Rollers of this kind lead a robot's toothed belts round their drive pulleys, running on the belt's smooth back. Belts are 25 or 30 mm wide and must not be bent backward round less than 50 mm. The nearest pulley flange passes 26.6 mm from the roller's axis. Each roller turns on two sealed 6001 bearings, 12 x 28 x 8 mm, whose inner rings are held 16 mm apart by a spacer on a fixed sleeve. At the hardest drive the belt presses with 2.9 kN, at belt speeds up to 2.5 m/s. The air carries plastic dust. With ten in each robot, we need 4,000 a year.

The belt asks for at least 50 mm diameter and the pulley flange allows barely 53 mm, so the tread is 50 mm. At 32 mm long it leaves 1 mm beside the widest belt. It has no flanges, since it only touches the belt's back.

A bearing sits in each end, flush with the face, and the belt's load falls midway between them: 1.45 kN each. The shoulder between the seats is 16 mm long, to match the spacer, so tightening doesn't load the balls sideways.

The seats are 27.98 mm for a light press on the 28 mm rings. Steel keeps that grip when warm; an aluminium roller would lose about 0.012 mm of the 0.02 mm over 40 K.

At 4,000 a year it is a bar-lathe job in free-cutting steel. Tread and first seat are cut in one chucking, and the second seat in a collet on the tread. Blackening protects it with next to no build-up on the seats.

The part in FreeCAD (millimetres):

```python
"""Idler."""

import FreeCAD as App
import Part
from FreeCAD import Vector

IDLER_D, IDLER_L, BEARING = 50, 32, (12, 28, 8)  # AT5 with high-flex cords bends backward round 50; bearing 6001
IDLER_SEAT = 27.98


def turned(profile):
    """A profile of (radius, z) revolved about z."""
    points = [Vector(x, 0, z) for x, z in profile]
    face = Part.Face(Part.makePolygon(points + points[:1]))
    return face.revolve(Vector(0, 0, 0), Vector(0, 0, 1), 360)


r, seat_r, half, deep = IDLER_D / 2, IDLER_SEAT / 2, IDLER_L / 2, BEARING[2]
end = [(seat_r - 2, half - deep), (seat_r, half - deep), (seat_r, half - 0.5), (seat_r + 0.5, half), (r - 0.5, half), (r, half - 0.5)]

result = turned(end + [(x, -z) for x, z in reversed(end)])
Part.show(result)
```
